- Purpose: holds the air nozzle that blows old solder off a soldering tip, and lets a fitter aim it.
- Datum: the post's foot, on its upright axis.
- Clamp block: bore 8.1 mm, 12 mm high, its middle 21 mm up, with a set screw from the side. The post must slide and turn in it until it is locked.
- Nozzle: shank 4.96 mm across and 11.5 mm long. It crosses the axis 66.5 mm up, rising at 10 degrees, and must turn about its own axis before it is fixed.
- Load: about 1 N from the jet; a knock of 20 N at the nozzle.
- Surroundings: solder splashes, flux, and a hot iron close by.
- Quantity: 300 a year.

Aiming needs three free movements: the post up and down, the post about its axis, and the nozzle about its own. A plain round bar gives the first two in the clamp, so the post is 8 mm ground stainless bar, grade 420, sawn to 73.5 mm. It needs no turning and withstands flux.

A 5 mm hole crosses it at 66.5 mm, tilted 10 degrees, and gives the third movement. It leaves 1.5 mm of wall on each side. An M3 thread runs down from the top into this hole, so one set screw locks the nozzle. The 7 mm of bar above the hole's centre leaves about 4.5 mm for that thread.

A 20 N knock acts 39.5 mm above the clamp. On a section modulus of 50 mm³ that is 16 MPa, so the bar stays straight.

The part in CadQuery (millimetres):

```python
"""Nozzle post."""

import math
import cadquery as cq

POST_D = 8
POST_L = 73.5
NOZZLE_Z = 66.5
NOZZLE_TILT = 10
NOZZLE_SEAT = 5

NOZZLE_WAY = cq.Vector(-math.cos(math.radians(NOZZLE_TILT)), 0, math.sin(math.radians(NOZZLE_TILT)))

nozzle_bore = (
    cq.Workplane(cq.Plane(origin=(0, 0, NOZZLE_Z), xDir=(0, 1, 0), normal=NOZZLE_WAY))
    .circle(NOZZLE_SEAT / 2)
    .extrude(6, both=True)
)

post = (
    cq.Workplane("XY")
    .circle(POST_D / 2)
    .extrude(POST_L)
    .faces(">Z")
    .workplane()
    .hole(3, POST_L - NOZZLE_Z)
    .cut(nozzle_bore)
)

result = post
```
